One piece ties together the drives in the palm of a prosthetic hand, so that they lift out as a unit. It lies between y = -3 and -1. Positions are x, z in mm from the wrist's centre.

- Hand shell: M2.5 threads behind at (-28, 48), (27.3, 38), (32, 74). The unit must shift 0.5 up or down before tightening.
- Thumb mount, in front: M2 screws from behind at (20.5, 45.3), (30.5, 45.5), (31, 65).
- Gear case: stands on the top edge at z = 94; M2 screws from the front at (-23.6, 91.6), (16.4, 91.6). Its two feet hang in the plate's plane, beyond x = -33.8 and x = 27, down to z = 89.
- Idler block: passes through x -4.5 to 7.3, z 60.1 to 71.4; M2 screws from behind at (-7.9, 65.5), (10.7, 65.5).
- A motor's encoder and its lead pass through x -23.4 to -15.8, z 47 to 59.
- Shell inside: x -34 to 34 at z = 40, -39 to 36 from z = 60. Its bosses reach into the plate's plane from the flanks: to x = -26.5 at z 35 to 42, to x = -36 at z 82 to 89, and to x = 29 at z 83 to 90. Nothing below z = 34.
- Load: 20 N on the thumb, 63 from its axis, which stands upright at x = 22, y = -23.5. Keep it light. 100 a year.

Everything mounts on one plane, so a flat plate does it, with no bends. I laser-cut it from 2 mm 5052 aluminium and anodise it black. At this volume that needs no tooling but a small drilling jig.

The shell's screws pass through slots 2.9 mm wide and 3.9 mm long, which give the 0.5 mm of setting each way. The thumb mount's screws get plain 2.2 mm holes, because its own threads take them. Gear case and idler block have no threads there, so those four holes are tapped M2 in the sheet. Two millimetres give five turns, enough for screws that mainly locate.

The idler's window is cut 0.1 mm larger all round than the block, with 1 mm corners, so that it can hold the block in x and z. The encoder gets a window of 10.8 × 15 mm. Four more windows only take out weight, and they leave continuous strips between the fixing points. The outline keeps inside the shell, draws in to clear its bosses and the gear case's feet, and ends straight at z = 94, under the gear case.

The part in FreeCAD (millimetres):

```python
"""Chassis."""

import math

import FreeCAD as App
import Part
from FreeCAD import Vector

SWING_AT = (22, -23.5, 63.5)
MOUNT_Z = 43.2
MOUNT_SCREWS = [(-1.5, 2.1), (8.5, 2.3), (9, 21.8)]
CHASSIS_Y, SHEET_T = -3, 2
MOTOR_Z = 91.5
FLANGE_T = 2.5
CASE_Z = MOTOR_Z + FLANGE_T
RIB_X = (-23.6, -3, 8.4, 16.4)
NOSE_X = RIB_X[::3]
CASE_SCREWS = [(x, CASE_Z - 2.4) for x in NOSE_X]       # for two tabs of the gear case, which stands on the plate's top edge
IDLER_WINDOW = (-4.6, 7.4, 60, 71.5)
IDLER_SCREWS = [(-7.9, 65.5), (10.7, 65.5)]
CHASSIS_EDGE = [(-29, CASE_Z, 2), (-33, 60, 5), (-32, 44, 2), (-25.5, 43, 2), (-24, 41, 2), (23.3, 41, 1.5), (23.3, 34.6, 2),
                (31, 34.6, 2), (31, 40, 2), (34.3, 45, 2), (35.2, 78, 3), (28, 81, 2), (22, CASE_Z, 2)]
CHASSIS_WINDOWS = [(-24.3, -13.5, 45.5, 60.5), (-25, -13.5, 65, 87), (-8, 9, 76, 88), (15, 24, 72, 82), (-8, 14, 46, 55)]  # the first for the swing motor's encoder; the others lighten it
CHASSIS_SCREWS = [(-28, 48), (27.3, 38), (32, 74)]
CHASSIS_SLOT = (2.9, 0.5)                               # width, and setting each way: the unit is pushed up until the gear case bears on the shell, then the screws are tightened


def outline(*corners):
    """A plate through corners (x, z, radius), each rounded."""
    points = [Vector(x, CHASSIS_Y, z) for x, z, radius in corners]
    arcs = []
    for i, corner in enumerate(points):
        radius = corners[i][2]
        back = (points[i - 1] - corner).normalize()
        ahead = (points[(i + 1) % len(points)] - corner).normalize()
        half = back.getAngle(ahead) / 2
        reach = radius / math.tan(half)
        middle = corner + (back + ahead).normalize() * (radius / math.sin(half) - radius)
        arcs.append((corner + back * reach, middle, corner + ahead * reach))
    edges = []
    for i, arc in enumerate(arcs):
        edges.append(Part.Arc(*arc).toShape())
        edges.append(Part.makeLine(arc[2], arcs[(i + 1) % len(arcs)][0]))
    return Part.Face(Part.Wire(edges)).extrude(Vector(0, SHEET_T, 0))


def oblong(x0, x1, z0, z1, radius):
    return outline((x0, z0, radius), (x1, z0, radius), (x1, z1, radius), (x0, z1, radius))


def disc(radius, x, z):
    return Part.makeCylinder(radius, SHEET_T, Vector(x, CHASSIS_Y, z), Vector(0, 1, 0))


MOUNT_HOLES = [(SWING_AT[0] + x, MOUNT_Z + z) for x, z in MOUNT_SCREWS]


def setting_slot(x, z):
    half, setting = CHASSIS_SLOT[0] / 2, CHASSIS_SLOT[1]
    return oblong(x - half, x + half, z - half - setting, z + half + setting, half - 0.25)


def chassis_plate():
    openings = [oblong(*IDLER_WINDOW, 1)]
    openings += [oblong(*sizes, 2) for sizes in CHASSIS_WINDOWS]
    openings += [setting_slot(*p) for p in CHASSIS_SCREWS]
    openings += [disc(1.1, *p) for p in MOUNT_HOLES]
    return outline(*CHASSIS_EDGE).cut(openings)


result = chassis_plate().cut([disc(1, x, z) for x, z in CASE_SCREWS + IDLER_SCREWS])    # M2
Part.show(result)
```
